The part closes the gear case of a small lead-screw actuator and hangs the whole actuator from a cross pin. Datum: the screw's axis, and z = 0 on the part's underside.
- Case: 37 wide, from y -31 (corner radius 6) to a round end about y 40. A 1 mm gasket is squeezed to 0.8.
- M3 posts at (-14.5, -22), (14.5, -22), (14.5, 12.5), (-14.5, 31).
- Cross pin: 6 mm, along y, at z 14. Spacers leave 20.4 mm for this part.
- Thrust: 940 N, push or pull.
- Two fixed 3 mm gear pins at (3.7, 26.7) and (-4.1, 15.4), tops at z -1, need support. Their gears end at z -10 and -4.5.
- Three leads leave at (0, 48) through a grommet for a 6 mm hole in a 1.5 mm panel.
- Grease must stay in. 2,000 a year.

Plate, hanging eye and gear-pin supports all have to be in register, so I make them one piece. With bosses on both faces it suits die-casting in A380. Only the holes are machined.

The plate is 4 mm thick. Taken as a beam 37 wide, pulled in the middle of the 44 mm that lie on average between its first four screws, and held by those alone, it sees about 105 MPa at 940 N, against a yield near 160. The eye is two ears, each 5 thick at the foot and 20 over both. A solid block would be far thicker than the plate and would cast with pores. The ears widen toward the plate by 15 degrees a side.

Two bosses reach down to 0.2 above the gears, so they hold the pins' upper ends and keep the gears from climbing. Round each screw a land 0.8 high meets the post, so the screw clamps metal and the gasket is squeezed by a set amount there. The four posts of the brief don't hold the round end: it reaches 37 beyond the mean line of the last two, and a push of 940 N, on the same beam at 71 GPa, tips it up by 0.3, more than the 0.2 of squeeze, so the gasket opens and grease can get out. So the cover has two more M3 screws, at (-10.3, 50.3) and (10.3, 50.3), with lands like the others. They give the beam a third row of supports, 28.5 beyond the second. The moment over the second row is 3 × 940 × 44² / (16 × (44 + 28.5)) = 4,700 N mm. It bends the plate by 4,700 × 28.5² / (9√3 × 71,000 × 197) = 0.02 between the second row and the third, and by less at the end, so the gasket stays shut. The third row also eases the middle of the plate, from 105 MPa to (940 × 44 / 4 - 4,700 / 2) × 6 / (37 × 4²) = 81. I ask the case's designer for two more posts there, like the others, with the leads laid between them, and the gasket's designer for two more holes, and for an opening that stays 2 mm clear of them. A pocket thins the plate to 1.5 for the grommet. Draft is 1 to 2 degrees. The lands have 2, since with none they would drag in the die.

The model, in OpenSCAD:

```openscad
// Gear cover.

$fn = 96;
eps = 0.01;

CLEAR_M3 = 3.4;
EYE_R = 7.5;
PIN_HOLE = 6.05;
EYE_Z = 46;  // the cross pin; this, CASE_H, LID_Z, FIRST_Z and SECOND_Z are heights above the gear case's underside
ROD_D = 20;
CASE_HALF = 18.5;
CASE_NEAR = -31;
CASE_CORNER = 6;
CASE_H = 31.2;
CORE_DRAFT = 2;
CAST_R = 0.5;
GASKET_SQUEEZED = 0.8;
LID_T = 4;
EAR_T = 5;
LAND_D = 4.8;
LID_Z = CASE_H + GASKET_SQUEEZED;
LID_SCREWS = [[-14.5, -22], [14.5, -22], [14.5, 12.5], [-14.5, 31], [-10.3, 50.3], [10.3, 50.3]];  // the last two hold the round end down
BOSS_D = 6;
MOTOR_Y = 40;
GROMMET_Y = 48;
GROMMET_HOLE = 6;
GROMMET_D = 9;
GROMMET_T = 1.5;
MODULE = 0.6;
PINION_TEETH = 13;
WHEEL_TEETH = 33;
OUTPUT_TEETH = 40;
PINION_W = 6;
WHEEL_W = 4;
GEAR_BORE = 3.05;
END_PLAY = 0.2;
FIRST_Z = 12;
SECOND_Z = 17.5;
SECOND_ANGLE = 105;

function polar(radius, angle, about = [0, 0]) = about + radius * [cos(angle), sin(angle)];

function heading(a, b) = atan2(b[1] - a[1], b[0] - a[0]);

STAGE = MODULE * (PINION_TEETH + WHEEL_TEETH) / 2;
MOTOR_AT = [0, MOTOR_Y];
SECOND_AT = polar(MODULE * (PINION_TEETH + OUTPUT_TEETH) / 2, SECOND_ANGLE);
FIRST_AT = polar(STAGE, heading(SECOND_AT, MOTOR_AT) - acos(norm(MOTOR_AT - SECOND_AT) / 2 / STAGE), SECOND_AT);
GEAR_PINS = [[FIRST_AT, FIRST_Z], [SECOND_AT, SECOND_Z]];

LID_BOSS_ENDS = [for (pin = GEAR_PINS) [pin[0], pin[1] + WHEEL_W + PINION_W + END_PLAY - LID_Z]];
LID_EYE_Z = EYE_Z - LID_Z;

// The root fillet, from the plate at height z up to a flank that starts at x = w and leans inward.
function flare(w, lean, z = 0, steps = 16) = [
    for (i = [0:steps])
        let (a = 270 - (90 - lean) * i / steps)
        [w + CAST_R * (tan(45 - lean / 2) + cos(a)), z + CAST_R * (1 + sin(a))]
];

module both_sides() {
    children();
    mirror([1, 0]) children();
}

module plate() {
    shrink = LID_T * tan(2);
    hull() {
        for (side = [-1, 1])
            translate([side * (CASE_HALF - CASE_CORNER), CASE_NEAR + CASE_CORNER, 0])
                cylinder(r1 = CASE_CORNER, r2 = CASE_CORNER - shrink, h = LID_T);
        translate([0, MOTOR_Y, 0])
            cylinder(r1 = CASE_HALF, r2 = CASE_HALF - shrink, h = LID_T, $fn = 192);
    }
}

// The ears seen along the cross pin.
module eye_profile() {
    nose = EYE_R / sin(15);
    foot = (LID_EYE_Z + nose - LID_T) * tan(15);
    root = flare(foot, 15, LID_T);
    both_sides()
        polygon(concat(
            [[0, 1], [root[0][0], 1]],
            root,
            [for (a = [15:2.5:90]) polar(EYE_R, a, [0, LID_EYE_Z])]
        ));
}

// One ear seen from the side.
module ear_profile() {
    lean = (LID_EYE_Z + EYE_R) * tan(1);
    top = LID_EYE_Z + EYE_R + 1;
    root = flare(EAR_T / 2 - lean * LID_T / top, atan(lean / top), LID_T);
    both_sides()
        polygon(concat(
            [[0, 0], [root[0][0], 0]],
            root,
            [[EAR_T / 2 - lean, top], [0, top]]
        ));
}

module ears() {
    intersection() {
        rotate([90, 0, 0])
            linear_extrude(2 * ROD_D, center = true) eye_profile();
        for (side = [-1, 1])
            translate([0, side * (ROD_D - EAR_T) / 2, 0])
                rotate([90, 0, 90])
                    linear_extrude(2 * CASE_HALF, center = true) ear_profile();
    }
}

// A gear pin's boss, from the plate down to z = end.
module pin_boss(end) {
    d = BOSS_D - 0.6;
    root = flare(d / 2 - end * tan(CORE_DRAFT), CORE_DRAFT);
    mirror([0, 0, 1])
        rotate_extrude()
            polygon(concat(
                [[0, -1], [root[0][0], -1]],
                root,
                [[d / 2, -end], [0, -end]]
            ));
}

// A round boss, d across at its free end on z = 0, that widens to its root at z = height.
module drafted(d, height, angle = CORE_DRAFT) {
    cylinder(r1 = d / 2, r2 = d / 2 + height * tan(angle), h = height);
}

module grommet_recess() {
    rotate_extrude()
        intersection() {
            offset(r = CAST_R) offset(delta = -CAST_R)
                polygon([
                    [-GROMMET_D / 2 - 1.5, 0], [GROMMET_D / 2 + 1.5, 0],
                    [GROMMET_D / 2 + 2, LID_T], [-GROMMET_D / 2 - 2, LID_T]
                ]);
            translate([0, -1]) square([GROMMET_D, LID_T + 2]);
        }
}

// Its underside lies on z = 0.
module gear_cover_casting() {
    difference() {
        union() {
            plate();
            ears();
            for (boss = LID_BOSS_ENDS)
                translate(boss[0]) pin_boss(boss[1]);
            for (at = LID_SCREWS)
                translate([at[0], at[1], -GASKET_SQUEEZED])
                    drafted(LAND_D, GASKET_SQUEEZED + 1);
        }
        translate([0, GROMMET_Y, GROMMET_T]) grommet_recess();
        translate([0, GROMMET_Y, -1])
            cylinder(d = GROMMET_HOLE, h = LID_T + 2);
    }
}

difference() {
    gear_cover_casting();
    for (at = LID_SCREWS)
        translate([at[0], at[1], -GASKET_SQUEEZED - 1])
            cylinder(d = CLEAR_M3, h = GASKET_SQUEEZED + LID_T + 2);
    translate([0, 0, LID_EYE_Z])
        rotate([90, 0, 0])
            cylinder(d = PIN_HOLE, h = 2 * ROD_D, center = true);
    for (boss = LID_BOSS_ENDS)
        translate(boss[0])
            rotate_extrude()
                polygon([
                    [0, boss[1] - eps], [GEAR_BORE / 2, boss[1] - eps],
                    [GEAR_BORE / 2, 0], [0, 0.3 * GEAR_BORE]
                ]);
}
```
